The wrist of a robot arm must come off its forearm tube for service, and this piece makes that joint. The tube's end is 72 mm across with a 64 mm seat, 21 mm deep, and four radial holes for M4 screws 10 mm from its edge, at 45° to the keys named below. The wrist's face lies 12 mm in front of the tube's edge. It has a 48 mm recess 3 mm deep, ten M3 hexagon screws with 7 mm washers standing on a 62 mm circle at 30° steps, reached only from the side, and at 0° and 180° two 3 mm keys, half sunk, from 25.5 to 35.5 mm radius, which are pushed in from the rim only when both parts are in line. A seal 77 mm across fills the first 8 mm from that face and needs a wall to press on. Wires pass through an opening within 11 mm of the axis. The controller limits the load to 54 N m; 60 pieces a year.

One end stays in the tube for good and the other must let go, so I treat them differently. The tube end is a 63.94 mm spigot, 20 mm long. Bonded over π × 64 × 20 = 4,000 mm², it sees only 0.4 MPa at 54 N m of twist, and four M4 cross threads secure it.

The wrist end has a 3 mm plate, 72 mm across, with ten keyholes. It slips over the standing screws, turns 14°, and is tightened by a flat spanner in the 5 mm groove behind the plate. A 47.9 mm pilot centres it, and two half-depth keyways take the twist. They are open at the rim, so that the keys go in after the turn and come out before the wrist is turned back.

Between them a 77 mm collar gives the seal its wall and then slopes down toward the tube. A 40 mm bore clears the wires and takes out weight at the arm's far end. It leaves 4 mm of wall at the groove, where 54 N m in bending is 54,000 / 5,600 = 10 MPa. The piece is turned from 7075-T6, and the keyholes are milled.

CAD program (FreeCAD, mm):

```python
"""Small tube flange. z = 0 is the wrist's face, and z runs toward the tube, whose edge is at z = 12."""

import FreeCAD as App
import Part
from FreeCAD import Vector
from math import cos, radians, sin

CLEAR = 3.4
SLIP = 0.04
BOND = 0.06
EASY = 0.1
LEAD_IN = 0.5
PILOT = 2
KEY_ANGLES = (0, 180)
COUPLING_ANGLES = [angle for angle in range(0, 360, 30) if angle not in KEY_ANGLES]
KEYHOLE_TWIST, KEYHOLE_EYE = 14, 7.5
BAND, BAND_SQUEEZE = 2.5, 0.5

port_r = 37
mouth_z = 8
plate = 3
neck_r = 24
keyhole_at = 31
key = 3
flange_r = port_r - 1
key_at = neck_r + 1.5
key_length = flange_r - BAND_SQUEEZE - key_at

COLLAR, TUBE_SPIGOT = 4, 20
TUBE_SCREW_ANGLES = (45, 135, 225, 315)
FORE_SEAT = 2 * 32


def polar(radius, angle, z=0):
    return Vector(radius * cos(radians(angle)), radius * sin(radians(angle)), z)


def half_section(*corners):
    """A turned piece's outline, as (radius, z) corners."""
    points = [Vector(radius, 0, z) for radius, z in corners]
    return Part.Face(Part.makePolygon(points + points[:1]))


def keyhole_flange():
    """Corners of a pilot and keyhole plate, up to the spanner groove's root."""
    pilot = neck_r - EASY / 2
    return [(pilot - LEAD_IN, -PILOT), (pilot, LEAD_IN - PILOT), (pilot, 0), (flange_r - LEAD_IN, 0), (flange_r, LEAD_IN),
            (flange_r, plate), (neck_r, plate)]


def keyholes():
    slots = []
    inner, outer = keyhole_at - CLEAR / 2, keyhole_at + CLEAR / 2
    z, depth = -1, plate + 2
    for angle in COUPLING_ANGLES:
        middle, end = angle + KEYHOLE_TWIST / 2, angle + KEYHOLE_TWIST
        round_end = polar(keyhole_at, angle, z) + polar(CLEAR / 2, angle - 90)
        outline = Part.Wire([
            Part.Arc(polar(outer, angle, z), polar(outer, middle, z), polar(outer, end, z)).toShape(),
            Part.LineSegment(polar(outer, end, z), polar(inner, end, z)).toShape(),
            Part.Arc(polar(inner, end, z), polar(inner, middle, z), polar(inner, angle, z)).toShape(),
            Part.Arc(polar(inner, angle, z), round_end, polar(outer, angle, z)).toShape(),
        ])
        slot = Part.Face(outline).extrude(Vector(0, 0, depth))
        eye = Part.makeCylinder(KEYHOLE_EYE / 2, depth, polar(keyhole_at, end, z))
        slots.append(slot.fuse(eye))
    return slots


def keyway():
    """A radial keyway, shut toward the pilot and open at the rim."""
    start, half = key_at - 0.2, (key + SLIP) / 2
    end = start + key_length + 3 * key
    depth = key + EASY
    z = -depth / 2
    sides = Part.makePolygon([Vector(start + half, -half, z), Vector(end, -half, z),
                              Vector(end, half, z), Vector(start + half, half, z)])
    shut_end = Part.Arc(Vector(start + half, half, z), Vector(start, 0, z), Vector(start + half, -half, z))
    return Part.Face(Part.Wire([shut_end.toShape()] + sides.Edges)).extrude(Vector(0, 0, depth))


def keyways():
    """Half of each key lies in either face of a coupling."""
    return [keyway().rotated(Vector(0, 0, 0), Vector(0, 0, 1), angle) for angle in KEY_ANGLES]


def tube_flange():
    spigot, bore = FORE_SEAT / 2 - BOND / 2, neck_r - 4
    shoulder, outer = mouth_z + COLLAR, flange_r + BAND
    end = shoulder + TUBE_SPIGOT
    section = half_section((bore, 1 - PILOT), (bore + 1, -PILOT), *keyhole_flange(), (neck_r, mouth_z), (outer, mouth_z), (outer, shoulder - 2),
                           (outer - 2, shoulder), (spigot, shoulder), (spigot, end - 1), (spigot - 1, end), (bore + 1, end), (bore, end - 1))
    part = section.revolve(Vector(0, 0, 0), Vector(0, 0, 1), 360)
    screw_holes = [Part.makeCylinder(4 / 2, spigot - bore + 2, polar(bore - 1, angle, shoulder + TUBE_SPIGOT / 2), polar(1, angle))
                   for angle in TUBE_SCREW_ANGLES]
    return part.cut(keyholes() + keyways() + screw_holes).removeSplitter()


result = tube_flange()
Part.show(result)
```
